This contact joins one end of an AA cell to a soldered wire in a toy's battery bay. Take the bay's open lower plane as datum. The cell's axis is 9.4 mm above it and the roof 16.8 mm. The contact is pushed up from below into a slot in the plastic end wall, 9.8 mm wide and 0.6 mm deep, whose edges are covered by rails that lap about 1 mm over it. A gap in the 1.6 mm roof, 3.6 mm wide, leads to the wire, 1.4 mm over its insulation. Cells are 49.2 to 50.5 mm long, and the bay is 54.5 mm between end walls at the datum, with a contact at each end; the walls lean inward by 0.5 degrees as they rise. Up to 2 A flows when the motors stall. Cells are changed by children, often; 40,000 contacts a year.

The contact must follow 1.3 mm of scatter in cell length, shared by two ends, and stay put without a screw. I stamp it from 0.25 mm spring steel and nickel plate it.

A leaf 4.5 mm wide is cut free in the plate and bent out, so that its slope leads the cell in; with a 50.3 mm cell in place it stands at 12 degrees. Bent only that far, it would not touch a shorter cell at all, and would miss the shortest by 0.55 mm at each end. So I bend the leaf 6 degrees further, to 18 degrees when free, which brings its crest 0.9 mm further out; the model draws it free. With an arm of about 8.5 mm its rate is near 5.7 N/mm. The shortest cell presses it 0.3 mm, for 1.7 N; the longest 1.0 mm, for nearly 6 N. The root then sees about 1,000 MPa, which only hard spring strip stands. The leaf's tip turns back toward the wall and stops there before the leaf is overbent.

The plate is 9.4 mm wide. On each edge an upper barb of 0.2 mm only centres it in the slot, and a lower one of 0.35 mm bites into plastic that the first has not cut. A 3 mm tag passes the roof and has a 1.5 mm eye for the wire.

The model, in FreeCAD:

```python
"""End contact, drawn free, with its leaf at 18 degrees; a 50.3 mm cell presses it to 12.

The plate's back is z = 0, and z points to the cell. y runs up from the plate's lower edge, which sits 0.3 mm above the bay's open lower plane.
BOTTOM, FLOOR and CELL_Z are heights from the body's seam, 12.9 mm above that plane.
"""

import FreeCAD as App
import Part
from FreeCAD import Vector
from math import cos, radians, sin, tan

BOTTOM = -14.5
WALL = 1.6
FLOOR = BOTTOM + WALL
RIB_DRAFT = 0.5
CELL_LENGTH = 50.3
CELL_Z = -3.5
BAY_FRONT = -24.5
BAY_REAR = 30
STRIP, STRIP_R, CONTACT_WIDTH, CONTACT_HEIGHT, CONTACT_PLAY, CONTACT_BARB = 0.25, 1, 9.4, 16.5, 0.2, 0.35
LEAF_WIDTH, LEAF_GAP, LEAF_ROOT, LEAF_ANGLE, TIP_ANGLE, TIP_LENGTH = 4.5, 0.5, 1.4, 12, 72, 1
LEAF_RELIEF, LEAF_PRELOAD = 0.3, 6  # the leaf is bent so many degrees further than a 50.3 mm cell holds it
FREE_ANGLE = LEAF_ANGLE + LEAF_PRELOAD
TAG_WIDTH, TAG_HEIGHT, TAG_HOLE = 3, 4.4, 1.5
TAG_EYE = CONTACT_HEIGHT + TAG_HEIGHT - TAG_WIDTH / 2
WALL_LEAN = tan(radians(RIB_DRAFT))  # the contacts lie on the bay's drafted end walls
LEAF_RISE = (BAY_REAR - BAY_FRONT - CELL_LENGTH) / 2 - STRIP - (CELL_Z + 1 - FLOOR) * WALL_LEAN  # how far the leaf stands off its plate when a cell is in
LEAF_LENGTH = (LEAF_RISE - (2 * STRIP_R + STRIP) * (1 - cos(radians(LEAF_ANGLE)))) / sin(radians(LEAF_ANGLE))
LEAF_FLAT = LEAF_LENGTH + TIP_LENGTH + radians(FREE_ANGLE + TIP_ANGLE) * (STRIP_R + STRIP / 2)


def contact_outline(cells, tag):
    """A contact's plate (x across, y up from its lower edge), with two barbs a side and perhaps a solder tag."""
    half = max(cells) + CONTACT_WIDTH / 2
    side = [(half, 0)]
    for y, barb in ((4, CONTACT_BARB), (8, CONTACT_PLAY)):  # the leading barb only centres it, so that the second bites fresh plastic
        side += [(half, y), (half + barb, y), (half + barb, y + 0.6), (half, y + 1.8)]
    side += [(half, CONTACT_HEIGHT - 0.6), (half - 0.6, CONTACT_HEIGHT)]
    if tag:
        side += [(TAG_WIDTH / 2, CONTACT_HEIGHT), (TAG_WIDTH / 2, CONTACT_HEIGHT + TAG_HEIGHT - 0.6), (TAG_WIDTH / 2 - 0.6, CONTACT_HEIGHT + TAG_HEIGHT)]
    return side + [(-x, y) for x, y in reversed(side)]


def polar(length, angle):
    """A step in the YZ plane, at an angle from y towards z."""
    return Vector(0, length * cos(radians(angle)), length * sin(radians(angle)))


def bend(start, heading, radius, angle):
    """An arc in the YZ plane that leaves start along heading and turns by angle, and its end."""
    to_centre = polar(radius, heading + (90 if angle > 0 else -90))
    centre = start + to_centre
    turn = App.Rotation(Vector(1, 0, 0), angle / 2)
    spoke = turn.multVec(start - centre)
    end = centre + turn.multVec(spoke)
    return Part.Arc(start, centre + spoke, end).toShape(), end


cells = [0]
tag = True

points = [Vector(x, y, 0) for x, y in contact_outline(cells, tag)]
part = Part.Face(Part.makePolygon(points + points[:1])).extrude(Vector(0, 0, STRIP))
for x in cells:
    width = LEAF_WIDTH + 2 * LEAF_GAP
    part = part.cut(Part.makeBox(width, LEAF_RELIEF + LEAF_FLAT + LEAF_GAP, STRIP + 2, Vector(x - width / 2, LEAF_ROOT - LEAF_RELIEF, -1)))
    part = part.fuse(Part.makeBox(LEAF_WIDTH, LEAF_RELIEF, STRIP, Vector(x - LEAF_WIDTH / 2, LEAF_ROOT - LEAF_RELIEF, 0)))
# the wire's eye, and the die's pilot
part = part.cut(Part.makeCylinder(TAG_HOLE / 2, STRIP + 2, Vector(0, TAG_EYE if tag else CONTACT_HEIGHT / 2, -1)))

for x in cells:  # a lanced leaf: its slope leads the cell in, and its turned-back tip stops on the wall before it can take a set
    faces = []
    roots = []
    tips = []
    for height, first, second in ((0, STRIP_R + STRIP, STRIP_R), (STRIP, STRIP_R, STRIP_R + STRIP)):
        start = Vector(x - LEAF_WIDTH / 2, LEAF_ROOT, height)
        root, foot = bend(start, 0, first, FREE_ANGLE)
        top = foot + polar(LEAF_LENGTH, FREE_ANGLE)
        crest, back = bend(top, FREE_ANGLE, second, -TIP_ANGLE)
        tip = back + polar(TIP_LENGTH, FREE_ANGLE - TIP_ANGLE)
        faces.append([root, Part.makeLine(foot, top), crest, Part.makeLine(back, tip)])
        roots.append(start)
        tips.append(tip)
    edges = faces[0] + [Part.makeLine(tips[0], tips[1])] + faces[1][::-1] + [Part.makeLine(roots[1], roots[0])]
    profile = Part.Face(Part.Wire(edges))
    part = part.fuse(profile.extrude(Vector(LEAF_WIDTH, 0, 0)))

result = part.removeSplitter()
Part.show(result)
```
